- Lets the blower's air out at the rear of a robot vacuum cleaner and closes the opening in its shell.
- Datum: upright axis of the half-round rear shell, z from the floor.
- Shell: ABS, 2.5 mm thick, outer radius 173.5 mm at z = 24, leaning in to 170.3 at z = 67.
- Opening: 122.7 mm to each side at z = 24, 122 mm at z = 63, open at the foot.
- Inside, a floor with its top at z = 26.5 reaches out to radius 170.6.
- Air comes from a sleeve of 17.4 by 19.4 mm that ends 2 to 6 mm short of the shell's inner face, which curves and leans. Free area: at least three times the sleeve's.
- Nothing thicker than 2.5 mm may pass through.
- Indoor dust; seen from behind. 300,000 a year.

The sleeve's bore is 338 mm², so I need over 1,000 mm² of holes. I use 424 six-sided holes of 1.9 mm across flats: 424 × 3.13 = 1,325 mm², and 2.2 mm over the corners keeps thicker things out.

It is moulded in ABS. Holes square to a curved wall would need many slides, so all run straight rearward, along the mould's pull. They are spaced 4.2 mm along the arc; at the outermost ones that shrinks to 3.17 mm across the pull, which still leaves a web of 0.98 mm at the outer face. Without draft, 424 straight cores would grip the moulding. So the holes have 1° a side, from 1.9 mm at the outer face to 2.02 mm at the inner one where the wall is deepest (3.4 mm along the pull); the web there is 0.84 mm.

The wall continues the shell's cone and thickness, with 0.1 mm of play in the opening. Behind it a 1.3 mm flange laps the shell by 2.4 to 3 mm at the sides and 2 mm at the top, where it is welded. The flange starts at z = 26.8 to clear the floor, and there is none along the open foot.

The part in CadQuery (millimetres):

```python
"""Grille. The origin is at floor level, 1.5 mm ahead of the rear shell's axis; +y points rearward."""

import math
import cadquery as cq

WALL = 2.5
FLOOR = 24.0
FLOOR_TOP = FLOOR + WALL
HALF_GAP = 1.5
SHELL_R = 173.5
SHELL_LEAN, SHELL_KNEE = 3.2, 67.0
GRILLE_HALF, GRILLE_TOP, GRILLE_HOLE, GRILLE_PITCH, GRILLE_ROWS = 122.0, 63.0, 1.9, 4.2, 7
GRILLE_DRAFT = 1.0  # of the holes, in degrees a side


def sin(degrees):
    return math.sin(math.radians(degrees))


def rear_wall(inset=0.0, thick=WALL):
    """The rear shell's straight part, as a half round."""
    foot, knee = SHELL_R - inset, SHELL_R - SHELL_LEAN - inset
    return (
        cq.Workplane("XZ")
        .polyline([(foot, FLOOR), (knee, SHELL_KNEE), (knee - thick, SHELL_KNEE), (foot - thick, FLOOR)])
        .close()
        .revolve(180, (0, 0, 0), (0, 1, 0))
        .translate((0, HALF_GAP, 0))
    )


def grille_field(grow=0.0):
    return [
        (-GRILLE_HALF - 0.7 - grow, FLOOR - 1),
        (GRILLE_HALF + 0.7 + grow, FLOOR - 1),
        (GRILLE_HALF + grow, GRILLE_TOP + grow),
        (-GRILLE_HALF - grow, GRILLE_TOP + grow),
    ]


def hexagon(plane, across_flats):
    return cq.Workplane(plane).polygon(6, across_flats / math.cos(math.radians(30)))


def prism(points):
    """An outline in x and z, extruded rearward through the shell."""
    return cq.Workplane("XZ", origin=(0, 100, 0)).polyline(points).close().extrude(-100)


step = math.degrees(GRILLE_PITCH / SHELL_R)
spots = [
    (SHELL_R * sin((k + row % 2 / 2) * step), 37 + row * GRILLE_PITCH * sin(60))
    for row in range(GRILLE_ROWS)
    for k in range(-30, 31 - row % 2)
]
flange = [
    (-GRILLE_HALF - 3, FLOOR_TOP + 0.3),
    (-GRILLE_HALF + 2, FLOOR_TOP + 0.3),
    (-GRILLE_HALF + 2, GRILLE_TOP - 2),
    (GRILLE_HALF - 2, GRILLE_TOP - 2),
    (GRILLE_HALF - 2, FLOOR_TOP + 0.3),
    (GRILLE_HALF + 3, FLOOR_TOP + 0.3),
    (GRILLE_HALF + 3, GRILLE_TOP + 2),
    (-GRILLE_HALF - 3, GRILLE_TOP + 2),
]

grille = rear_wall().intersect(prism(grille_field(-0.1)))
# the flange laps behind the shell and is welded to it
grille = grille.union(rear_wall(WALL, 1.3).intersect(prism(flange)))


# each hole has its nominal size at the wall's outer face, and widens inward so that its core lets go
def face_r(z):
    return SHELL_R - SHELL_LEAN * (z - FLOOR) / (SHELL_KNEE - FLOOR)


aft = cq.Plane(origin=(0, -10, 0), xDir=(-1, 0, 0), normal=(0, 1, 0))
pin = (
    hexagon(aft, GRILLE_HOLE + 2 * 10 * math.tan(math.radians(GRILLE_DRAFT)))
    .extrude(14, taper=GRILLE_DRAFT)
    .val()
)
pins = [
    pin.moved(cq.Location(cq.Vector(x, HALF_GAP + math.sqrt(face_r(z) ** 2 - x * x), z)))
    for x, z in spots
]
grille = grille.cut(cq.Workplane("XY").newObject(pins))

result = grille
```
